Design the fixed part of a small brushless motor whose outer shell turns. It carries the bearings and stator and sits on a quadcopter's arm. Heights are from the arm's surface, on the motor axis.

- Arm: M3 screws from below, on 16 mm and, at right angles, 19 mm. They reach 3 mm above the arm's surface.
- Bearings: two, 3 x 8 x 3 mm, at heights 0 to 3 and 7.5 to 10.5. The lower one takes 9 N upward.
- Stator: bore 9.65 mm, underside at 5.
- Turning shell: 27.9 mm across, lower edge at 3.6. The coils also reach down to 3.6.
- Three leads, 1.8 mm thick and side by side, leave midway between two screws, centred at height 1.25.
- Cooling air must enter from below.
- Torque 0.1 N m; outdoor use with knocks.
- 4,000 a year.

Most of this part is round, so I turn it from 6061-T6, mill the foot and anodise it.

A 9.6 mm tube carries the stator, and an 11.2 mm step sets it at height 5. The bearing seats are 7.99 mm, a light press. Between them the bore narrows to 6.8 mm, and this shoulder takes the 9 N from the lower bearing.

The foot is 3.2 mm high, 0.4 mm below the shell and coils. It's a cross of four 6.5 mm legs under a thin ring, with an M3 thread in each leg. The openings between the legs let air up to the coils. Their 2.6 mm root radius keeps them just outside the stator step.

Three notches under the ring are 1.5 mm high. The fourth is 2.3 mm, because the leads reach 2.15 mm.

The model, in CadQuery:

```python
"""Motor base."""

import cadquery as cq

MOTOR_HOLES = (16, 19)  # 16 x 19 motor foot, M3
MOTOR_D = 27.9
FOOT_H, FOOT_RING_Z, LEAD_WAY_Z, FOOT_RING_R, LEG_W, LEG_ROOT_R, VENT_R = 3.2, 1.5, 2.3, 12.6, 6.5, 2.6, 1.5
TUBE_D, TUBE_TOP, STEP_D, TUBE_BORE = 9.6, 10.5, 11.2, 6.8
BEARING_W = 3
BEARING_SEAT = 7.99
LEAD_IN = 0.3
STATOR_Z = 5
SIDES = (-1, 1)


def profile(*points):
    """A half section (radius, z) to revolve."""
    return cq.Workplane("XZ").polyline(points).close()


FOOT_HOLES = [(s * MOTOR_HOLES[0] / 2, 0) for s in SIDES] + [(0, s * MOTOR_HOLES[1] / 2) for s in SIDES]


def foot_notch(height):
    return (
        cq.Workplane("XY")
        .box(MOTOR_D / 2, MOTOR_D / 2, height, centered=False)
        .edges("|Z")
        .fillet(LEG_ROOT_R)
        .translate((LEG_W / 2, LEG_W / 2, 0))
    )


def foot_vent(height):
    ring = cq.Workplane("XY").circle(FOOT_RING_R).extrude(height)
    return foot_notch(height).intersect(ring).edges("|Z").edges(">X or >Y").fillet(VENT_R)


r, seat, tube = MOTOR_D / 2, BEARING_SEAT / 2, TUBE_D / 2
base = profile(
    (seat + LEAD_IN, 0), (r, 0), (r, FOOT_H), (STEP_D / 2, FOOT_H), (STEP_D / 2, STATOR_Z), (tube, STATOR_Z),
    (tube, TUBE_TOP - LEAD_IN), (tube - LEAD_IN, TUBE_TOP), (seat + LEAD_IN, TUBE_TOP), (seat, TUBE_TOP - LEAD_IN),
    (seat, TUBE_TOP - BEARING_W), (TUBE_BORE / 2, TUBE_TOP - BEARING_W), (TUBE_BORE / 2, BEARING_W), (seat, BEARING_W),
    (seat, LEAD_IN),
).revolve(360, (0, 0, 0), (0, 1, 0))

notch, vent = foot_notch(FOOT_RING_Z), foot_vent(FOOT_H)
for angle in (0, 90, 180, 270):  # four notches leave a cross of legs under the ring
    base = base.cut(notch.rotate((0, 0, 0), (0, 0, 1), angle))
    base = base.cut(vent.rotate((0, 0, 0), (0, 0, 1), angle))
base = base.cut(foot_notch(LEAD_WAY_Z))  # one is deeper, for the leads
base = base.cut(cq.Workplane("XY").pushPoints(FOOT_HOLES).circle(3 / 2).extrude(FOOT_H))

result = base
```
